A deck seat on a tracked chassis has to stand above the crossmember that carries it. Two webs hold it up, one near each end.

- Below: a 100 mm wide steel tube with 10 mm outer corner radii, its top 242.5 mm above the ground.
- Above: a steel plate 180 mm long across the machine and 100 mm wide, its underside at 285 mm. It has threaded M12 holes right through, 50 mm either side of the middle, and bolts may stick out below.
- Each web is centred 76 mm from the plate's middle.
- The seat carries 5 kN down, and 1.7 kN sideways on a slope.
- Both neighbours are weldable structural steel.
- 100 webs are needed a year.

The gap between tube and plate is 285 − 242.5 = 42.5 mm, and that is the web's height. Its length is 80 mm, the flat left between the tube's rounded corners, so it sits on the tube without a gap.

The downward load is slight: 2.5 kN on 80 × 12 mm is under 3 MPa. The sideways load matters more. Half of 1.7 kN at the top of a free-standing web gives 36 N m at its foot, or 19 MPa in 12 mm plate.

At that thickness the inner face lies 14 mm from the edge of the bolt holes, and the outer face leaves 8 mm of seat plate for a weld.

It is a plain rectangle, laser-cut from S355 plate and welded along both edges.

The part in CadQuery (millimetres):

```python
"""Deck web, drawn lying flat: x along its length from the middle, y up from the tube's top, z through its thickness."""

import cadquery as cq

DRIVE_Z = 320  # sprocket axis
IDLER_Z = 275
PLATE = 12
THICK = 20
REAR_CROSS_H = 50
FRONT_CROSS_H = 60
DECK_Z = IDLER_Z + FRONT_CROSS_H / 2
DECK_WEB_L = 80
FOOT_H = 127.5
PLATE_Z = DRIVE_Z - FOOT_H

result = cq.Workplane("XY").box(
    DECK_WEB_L, DECK_Z - THICK - PLATE_Z - REAR_CROSS_H, PLATE, centered=(True, False, False)
)
```
